- Where a 6.4 mm round PVC cable passes from a drained space into the sealed electronics room of an actuator, this part closes the gap. IP54.
- Datum: the cable's axis, which is horizontal and crosses the wall at right angles.
- Upper shell's wall: 3.0 mm thick at the axis, 2.4 mm at its rim, 11.5 mm below. Its slot is open at the rim: 4.8 mm radius over the cable, then flanks that lean outward 4° on the way down.
- A tongue under that rim, 1.1 mm thick and 1 mm high, stops at the slot. It lies from 0 to 1.1 mm on the sealed side of the wall's middle.
- Lower shell: a 1.5 mm groove under the tongue holds a sponge cord, which the tongue presses down. That seal may not be interrupted here.
- The cable is wired first. The upper shell is then lowered over it, and must come off again without disturbing a wire.
- A gland elsewhere takes any pull.
- Quantity: 3,000 a year.

The seal has three edges to close: the jacket, the slot and the cord in the lower shell. A soft part that slides into the open slot does all three and lets the upper shell lift off. I mould it in EPDM, in a two-part mould with a pin for the bore.

The bore is 5.9 mm, so it grips the 6.4 mm jacket all round. The body follows the slot but is 0.25 mm larger on each flank. Because the flanks lean 4°, the shell wedges the rubber tight only in the last part of its travel and does not scrape it all the way down.

Two round flanges, 12.5 mm across and 1.5 mm thick, stand on either side of the wall. The 3 mm between them matches the wall at the cable's height, and they keep the part from being pushed through.

At the bottom is a foot 1.1 mm thick and 1 mm high, offset to the sealed side like the shell's tongue. It fills the tongue's gap and presses the sponge cord there, so the seam's seal carries on under the cable.

CAD program (OpenSCAD, mm):

```openscad
// Grommet. Grips the cable's jacket and is wedged in the lid's slot; its foot carries the lid's tongue on over the sponge cord.

$fn = 96;
eps = 0.01;

SHELL = 2.4;
SKIRT = 1;
SPONGE_W = 1.3;
TONGUE_H = 1;
TRAY_TOP = 52;
CABLE_D = 6.4;
GROMMET_Z = 63.5;
GROMMET_SLOT = 9.6;
GROMMET_LEAN = 4;
GROMMET_SQUEEZE = 0.25;
GROMMET_D = 12.5;
GROMMET_L = 6;
GROMMET_GROOVE = 3;
GROMMET_DROP = GROMMET_Z - TRAY_TOP;

function polar(radius, degrees) = radius * [cos(degrees), sin(degrees)];

// The lid's tongue where it crosses the grommet, below z = 0.
module lid_tongue() {
    translate([SKIRT + 0.2 - SHELL / 2, -GROMMET_D, -TONGUE_H - eps])
        cube([SPONGE_W - 0.2, 2 * GROMMET_D, TONGUE_H + 2 * eps]);
}

// Along the cable on x: round over it, and widening downward.
module grommet_blade(length, drop, grown = 0) {
    r = GROMMET_SLOT / 2 + grown;
    corner = polar(r, GROMMET_LEAN);
    foot = corner[0] + (corner[1] + drop) * tan(GROMMET_LEAN);
    rotate([90, 0, 90])
        linear_extrude(height = length, center = true)
            polygon(concat(
                [for (a = [GROMMET_LEAN : 2 : 180 - GROMMET_LEAN]) polar(r, a)],
                [[-foot, -drop], [foot, -drop]]
            ));
}

difference() {
    union() {
        intersection() {
            grommet_blade(GROMMET_L, GROMMET_DROP + TONGUE_H, GROMMET_SQUEEZE);
            union() {
                cube([GROMMET_GROOVE, 2 * GROMMET_D, 2 * GROMMET_DROP], center = true);
                translate([0, 0, -GROMMET_DROP])
                    lid_tongue();
            }
        }
        for (x = [-GROMMET_L / 2, GROMMET_GROOVE / 2])
            translate([x, 0, 0])
                rotate([90, 0, 90])
                    cylinder(h = (GROMMET_L - GROMMET_GROOVE) / 2, d = GROMMET_D);
    }
    rotate([90, 0, 90])
        cylinder(h = GROMMET_L + 2 * eps, r = CABLE_D / 2 - GROMMET_SQUEEZE, center = true);
}
```
